The owner of a model helicopter pushes this arm onto a servo's shaft to work a swashplate link, then fixes it with a screw. Measure from the shaft's axis and its end face.

The acetal shaft has a 40-tooth spline, 3.9 mm over the crests and 3.65 at the roots, 2.7 mm long. Its pilot hole is 3 mm deep. The screw is 1.7 x 3.2 mm under a 3.8 mm washer head. The servo's roof lies 3 mm below the shaft's end. On it, a 5.2 mm ring round the shaft rises to 2.8 mm below, and a pad, from radius 3.3 to 5.9 mm, to 2.3 mm below.

The link snaps onto a 2.5 mm ball and needs at least 8 mm of stroke for 45° each way. Some owners hook on a wire link instead. The servo can be sent to 75° each way. The link carries 70 g in flight; the servo gives 5.3 mN·m for good and 13.7 at stall. Yearly quantity is 200,000.

The stroke needs a reach of at least 8 / (2 x sin 45°) = 5.7 mm, and 5.3 mN·m carries 70 g out to 7.7 mm. I take 6.5 mm, which gives 9.2 mm of stroke.

Acetal is springy and slides well in a ball link. The horn is injection moulded in one piece with its ball. The mould parts under the arms, and two slides close under the ball up to its equator.

At 45° the link's lever is 6.5 x cos 45° = 4.6 mm, so at stall it pulls 13.7 / 4.6 = 3.0 N. The ball's centre stands 1.5 mm above the arm on a 1.5 mm neck, so the neck sees 3.0 x 1.5 / 0.33 = 14 MPa, which is low for acetal. If the link binds with the servo sent to 75°, the lever is only 6.5 x cos 75° = 1.68 mm: the pull is 8.1 N and the neck sees 37 MPa, still under acetal's yield of about 65 MPa.

The splined socket is 0.02 mm tight and 2.1 mm deep, so the hub ends 0.7 mm above the ring round the shaft. The washer bears on a flat ring over the shaft's end, and the screw enters by 2.3 mm. A gusset stiffens the root of the ball's arm. In that arm, a wire link's hole at 4.5 mm would give only 6.4 mm of stroke. That is 1.6 mm short at 45° each way, and a hole at 5.7 mm would cut into the ball's neck. So the horn has a second arm, opposite the ball, with a 1 mm hole for the wire at 6.5 mm, which gives 2 x 6.5 x sin 45° = 9.2 mm. Its top lies 0.5 mm below the hub's, clear of the rounded rim, and its underside passes 1.6 mm above the pad.

The model, in build123d:

```python
"""Horn. z = 0 is the hub's lower end, and the ball is up; the shaft's end face comes at z = 2.1."""

import math
from build123d import *

LEAD_IN = 0.1
PRESS = 0.02  # interference of the spline, on the diameter
SPLINE_D, SPLINE_ROOT_D, SPLINE_TEETH = 3.9, 3.65, 40
HORN_HUB_D, HORN_H, HORN_EDGE_R = 5.4, 3.0, 0.25
HORN_RECESS_D, HORN_RECESS_DEPTH, HORN_HOLE_D = 2.9, 0.6, 1.75
ARM_W, ARM_T, ARM_HOLE_D, ARM_HOLE_X = 3.0, 1.1, 1.0, -6.5  # the hole is in the arm opposite the ball
GUSSET_FROM, GUSSET_TO = 2.1, 3.6
REACH, BALL_D, BALL_Z = 6.5, 2.5, 4.5
BALL_NECK_D, SOCKET_DEPTH = 1.5, 2.1
UP = (Align.CENTER, Align.CENTER, Align.MIN)
DOWN = (Align.CENTER, Align.CENTER, Align.MAX)


def level(z):
    return Plane.XY.offset(z)


def polar(radius, degrees):
    return radius * math.cos(math.radians(degrees)), radius * math.sin(math.radians(degrees))


def serrated(crest_d, root_d, count):
    step = 360 / count
    profile = [(root_d, -0.42), (crest_d, -0.1), (crest_d, 0.1), (root_d, 0.42)]
    with BuildSketch() as outline:
        Polygon(*[polar(d / 2, (k + part) * step) for k in range(count) for d, part in profile], align=None)
    return outline.sketch


def spline_outline(play=0.0):
    """The 40-tooth, 3.9 mm servo spline."""
    return serrated(SPLINE_D + play, SPLINE_ROOT_D + play, SPLINE_TEETH)


with BuildPart() as horn:
    Cylinder(HORN_HUB_D / 2, HORN_H, align=UP)
    with BuildSketch(level(HORN_H)):
        SlotCenterPoint((REACH / 2, 0), (REACH + (BALL_D - ARM_W) / 2, 0), ARM_W)
    extrude(amount=-ARM_T)
    fillet(horn.faces().sort_by(Axis.Z)[-1].edges(), HORN_EDGE_R)
    with BuildSketch(Plane.XZ):
        Polygon((GUSSET_FROM, 0), (GUSSET_TO, HORN_H - ARM_T), (GUSSET_FROM, HORN_H - ARM_T), align=None)
    extrude(amount=ARM_W / 2, both=True)
    # Second arm, for a wire link, below the hub's rounded rim
    with BuildSketch(level(HORN_H - 2 * HORN_EDGE_R)):
        SlotCenterPoint((ARM_HOLE_X / 2, 0), (ARM_HOLE_X, 0), ARM_W)
    extrude(amount=-ARM_T)
    # Ball for the swashplate link, and opposite it a hole for a wire link
    with Locations((REACH, 0, HORN_H)):
        Cylinder(BALL_NECK_D / 2, BALL_Z - HORN_H, align=UP)
    with Locations((REACH, 0, BALL_Z)):
        Sphere(BALL_D / 2)
    with Locations((ARM_HOLE_X, 0)):
        Cylinder(ARM_HOLE_D / 2, HORN_H, align=UP, mode=Mode.SUBTRACT)
    # Splined socket, a snug push on the shaft
    extrude(spline_outline(-PRESS), amount=SOCKET_DEPTH, mode=Mode.SUBTRACT)
    Cone(SPLINE_D / 2 + LEAD_IN, SPLINE_D / 2 - 2 * LEAD_IN, 3 * LEAD_IN, align=UP, mode=Mode.SUBTRACT)
    # The screw's hole and its dished mouth; the washer bears on the flat round that, over the shaft's end
    Cylinder(HORN_HOLE_D / 2, HORN_H, align=UP, mode=Mode.SUBTRACT)
    with Locations((0, 0, HORN_H)):
        Cone(HORN_HOLE_D / 2, HORN_RECESS_D / 2, HORN_RECESS_DEPTH, align=DOWN, mode=Mode.SUBTRACT)

result = horn.part
```
